A drawbar moves this part 5 mm forward to open two gripper jaws by 5 mm each. Positions run rearward from the jaws' front face, with the jaws shut. The jaws leave a tunnel 12 mm wide and 6.6 mm high, and end at 20.2 mm. Above and below the tunnel they have slots 5 mm wide and 2.2 mm deep, slanted 45° in opposite directions. The slots' working starts lie at 16 mm, 2.5 mm to either side of the axis: seen from the front, the upper one's on the right and the lower one's on the left.

Behind the jaws, the head has a guiding slot 22 mm wide and 6.4 mm high, with 2.5 mm corner radii. It runs from 20.5 to 24.6 mm; from there to its floor at 29.5 mm it is 23 mm wide and 7 mm high, with round ends. A 12 mm shaft end stands at 26 mm. The 5.97 mm drawbar ends at 22 mm and has flats 4.94 mm apart and 4 mm long, and an M3 thread in its end. The pull is 291 N, and each slot pushes sideways with up to 145 N. The part is greased; 300 a year.

The two sideways forces act 8.7 mm apart in height, so without friction they try to roll the block with 145 × 8.7 = 1260 N·mm. I take this in the head's slot with two wings, 17 mm across, which leaves about 74 N at each tip. At 6.35 mm high the block has 0.05 mm of play there and can roll less than 0.2°. It stays clear of the tunnel's faces.

The wings flare at 45°, like the slots, so they follow the jaws as these open. They reach back to 29 mm on both sides of the shaft end, with a 12.6 mm gap between them. This keeps them in the slot over the whole stroke.

Two 4.9 mm studs run in the jaws. A 5 mm fork at the rear holds the drawbar's flats while an M3 screw is tightened from the front. The block is milled from 16MnCr5 and case-hardened, then ground on its studs and faces against wear.

The model, in build123d:

```python
"""Cam block."""

import math
from build123d import *

CLEAR = {3: 3.4, 4: 4.5, 5: 5.5, 6: 6.6}  # clearance holes
EDGE = 0.5  # chamfer on outer edges
LEAD = 0.3  # lead-in of small seats
FORK_W = 5
FORK_DEPTH = 3.5
WAY_H = 6.4
STUD_X, STUD_Y, STUD_D, STUD_H = 16, -2.5, 4.9, 2.2
SLOT_ANGLE = 45
CAM_FRONT, CAM_REAR, CAM_W, CAM_H = 7, 25.5, 11.6, WAY_H - 0.05
WING_X, WING_Y, WING_R, WING_END, WING_GAP = 20.7, 8.5, 2, 29, 12.6
DOWN = (Align.CENTER, Align.CENTER, Align.MAX)
UP = (Align.CENTER, Align.CENTER, Align.MIN)
X = Vector(1, 0, 0)
Z = Vector(0, 0, 1)


def on(normal, points):
    """Places on a face that looks along normal."""
    return Locations(*[Plane(origin=point, z_dir=normal) for point in points])


def bored(d, depth, lead=0):
    Cylinder(d / 2, depth, align=DOWN, mode=Mode.SUBTRACT)
    if lead:
        countersunk(d, lead)


def countersunk(d, lead, angle=45):
    Cone(d / 2, d / 2 + lead, lead / math.tan(math.radians(angle)), align=DOWN, mode=Mode.SUBTRACT)


def cut_box(x, y, z):
    """Takes away what lies in these three spans."""
    with Locations((min(x), min(y), min(z))):
        Box(abs(x[1] - x[0]), abs(y[1] - y[0]), abs(z[1] - z[0]), align=Align.MIN, mode=Mode.SUBTRACT)


STUDS = [(STUD_X, side * STUD_Y, side * CAM_H / 2) for side in (1, -1)]


def cam_outline():
    flare = (WING_Y - CAM_W / 2) / math.tan(math.radians(SLOT_ANGLE))
    half = [(CAM_FRONT, CAM_W / 2), (WING_X, CAM_W / 2), (WING_X + flare, WING_Y), (WING_END, WING_Y)]
    with BuildSketch() as outline:
        Polygon(*[(x, -y) for x, y in half], *half[::-1], align=None)
        fillet(outline.vertices().group_by(Axis.X)[1], WING_R)
        chamfer(outline.vertices().group_by(Axis.X)[0], EDGE)
    return outline.sketch


with BuildPart() as block:
    extrude(cam_outline(), CAM_H / 2, both=True)
    chamfer(block.edges().filter_by(Axis.Y).group_by(Axis.X)[-1], LEAD)
    for normal, stud in zip((Z, -Z), STUDS):
        with on(normal, [stud]):
            Cylinder(STUD_D / 2, STUD_H, align=UP)
    cut_box((CAM_REAR, WING_END), (-WING_GAP / 2, WING_GAP / 2), (-CAM_H, CAM_H))
    cut_box((CAM_REAR - FORK_DEPTH, CAM_REAR), (-FORK_W / 2, FORK_W / 2), (-CAM_H, CAM_H))
    chamfer(block.edges().filter_by(Axis.Z).sort_by_distance((CAM_REAR, 0, 0))[:2], LEAD)
    with on(X, [(CAM_REAR, 0, 0)]):
        bored(CLEAR[3], CAM_REAR)

result = block.part
```
